- The large wheel of the spur pair that drives a robot's hollow forearm joint.
- Datum: the rear face of the reducer's hollow input, distances forward. The input is 78 mm across outside and has six M4 threads on a 70 mm circle.
- Pinion: module 1.25, 36 teeth, 20° pressure angle, axis 107.5 mm away, teeth from −11 to +3 mm.
- A cable sleeve of 58 mm diameter passes through the middle and turns more slowly.
- Gear room: 177 mm bore, floor at +3.5 mm, cover at −17 mm.
- Peak torque 11.2 N·m, 1,220 rpm, in grease, both directions.
- Tooth flanks can't be ground or lapped at this works.
- Quantity: 1,500 a year.

The centre distance asks for 172 teeth in all, so this wheel has 136. It is 172.5 mm across the tips and clears its room by 2.25 mm.

A thin ring of this size would move in a quench, and its flanks couldn't be put right. The load doesn't call for hard teeth either: 11.2 / 0.085 is 132 N. I therefore hob it from 42CrMo4 that is already tempered, and leave it so. Each tooth is cut 0.06 mm thin for backlash.

The wheel must run true to the reducer. A ground recess, 78 mm across and 2 mm deep, fits over the input with 0.005 mm a side. Six M4 screws clamp it, their heads sunk 4 mm into the rear face, which leaves 6 mm under them.

The teeth are 12 mm wide, 1 mm less than the pinion at each end. The 60 mm bore leaves 1 mm round the sleeve.

The model, in FreeCAD:

```python
"""J4 gear. Z runs forward along the joint's axis, and the rear face of the reducer's input lies at z = 141."""

import math
import FreeCAD as App
import Part
from FreeCAD import Vector

CLEARANCE = 4.5
COUNTERBORE = 8


def polar(radius, angle, level=0):
    return Vector(radius * math.cos(math.radians(angle)), radius * math.sin(math.radians(angle)), level)


def circle_of(diameter, count, level):
    return [polar(diameter / 2, 360 * k / count, level) for k in range(count)]


BACKLASH = 0.05  # of the module, off each gear: room for the bores' positions and for what the quench moves in the hardened pinion
MODULE, TEETH, BORE = 1.25, 136, 60
LOW, HIGH = 131, 143
RECESS_FLOOR, RECESS_RADIUS = 141, 39
BOLT_SEAT, BOLT_CIRCLE, BOLT_COUNT = 135, 70, 6


def teeth_of(module, teeth, level):
    """The outline of a spur gear with 20 degree involute teeth, a tooth on +X."""
    pitch, pressure = module * teeth / 2, math.radians(20)
    base, root, tip = pitch * math.cos(pressure), pitch - 1.25 * module, pitch + module

    def half(radius):
        roll = math.acos(base / radius)
        return math.degrees((math.pi / 2 - BACKLASH) / teeth + math.tan(pressure) - pressure - math.tan(roll) + roll)

    step, edges = 360 / teeth, []
    for k in range(teeth):
        rising = [polar(r, k * step - half(r), level) for r in (root, pitch, tip)]
        falling = [polar(r, k * step + half(r), level) for r in (tip, pitch, root)]
        following = polar(root, (k + 1) % teeth * step - half(root), level)
        edges.append(Part.Arc(*rising).toShape())
        edges.append(Part.LineSegment(rising[-1], falling[0]).toShape())
        edges.append(Part.Arc(*falling).toShape())
        edges.append(Part.LineSegment(falling[-1], following).toShape())
    return Part.Face(Part.Wire(edges))


wheel = teeth_of(MODULE, TEETH, LOW).extrude(Vector(0, 0, HIGH - LOW))
wheel = wheel.cut(Part.makeCylinder(BORE / 2, HIGH - LOW + 2, Vector(0, 0, LOW - 1)))
wheel = wheel.cut(Part.makeCylinder(RECESS_RADIUS, HIGH - RECESS_FLOOR + 1, Vector(0, 0, RECESS_FLOOR)))

for spot in circle_of(BOLT_CIRCLE, BOLT_COUNT, LOW - 1):
    wheel = wheel.cut(Part.makeCylinder(CLEARANCE / 2, HIGH - LOW + 2, spot))
    wheel = wheel.cut(Part.makeCylinder(COUNTERBORE / 2, BOLT_SEAT - LOW + 1, spot))

result = wheel
Part.show(result)
```
